This pin locks two telescoping tubes of a garden-shear handle. Heights are measured in mm from the tubes' common axis.

- Outer tube wall: 9.0 to 10.5. Inner tube wall: 6.6 to 8.1; the inner tube can shift 0.2 up or down. Both have 5.2 mm holes.
- Above them a 5.4 mm hole guides the pin.
- A lever's fork lifts the pin from under a head. The fork's top is at 17 when locked and rises 3.0. Above it there is a space 9.1 wide and 3.3 high.
- Load: 300 N along the tubes.
- It must drop into the next hole by itself as the handle slides, and work when wet and gritty.
- 120,000 a year.

The pin is locked only if it crosses the inner wall, and free only if it leaves it, and both must fit in 3.0 mm of lift. With a shank 11.2 mm long under the head, the tip stands at 5.8 when locked. Its 0.6 mm chamfer ends at 6.4, so the full diameter crosses the whole wall. Lifted, the tip is at 8.8, which clears the inner tube by about 0.5 mm even when that has shifted up.

A 5 mm shank slides in the 5.2 mm holes and carries 300 / 19.6 = 15 MPa in shear. Strength is no problem, so I choose stainless 304 against rust.

The head is a dome 8.5 mm across and 3 mm high, which fits the fork's space with a little play. One cold-heading blow forms the head and points the tip; tumbling takes off the burrs.

The model, in FreeCAD:

```python
"""Latch pin. Z = 0 is the underside of the head, 17 mm above the tubes' axis when locked."""

import math

import FreeCAD as App
import Part
from FreeCAD import Vector

LATCH_D = 5
LATCH_L = 11.2
LATCH_HEAD = (8.5, 3)
LATCH_CHAMFER = 0.6


def dome_pin(d, length, head, chamfer):
    head_r, head_h = head[0] / 2, head[1]
    dome_r = (head_r**2 + head_h**2) / (2 * head_h)
    dome_z = head_h - dome_r
    base_angle = math.degrees(math.asin(-dome_z / dome_r))
    dome = Part.makeSphere(
        dome_r, Vector(0, 0, dome_z), Vector(0, 0, 1), base_angle, 90, 360
    )
    shank = Part.makeCylinder(d / 2, length - chamfer, Vector(0, 0, chamfer - length))
    tip = Part.makeCone(d / 2 - chamfer, d / 2, chamfer, Vector(0, 0, -length))
    return dome.multiFuse([shank, tip]).removeSplitter()


pin = dome_pin(LATCH_D, LATCH_L, LATCH_HEAD, LATCH_CHAMFER)

result = pin
Part.show(result)
```
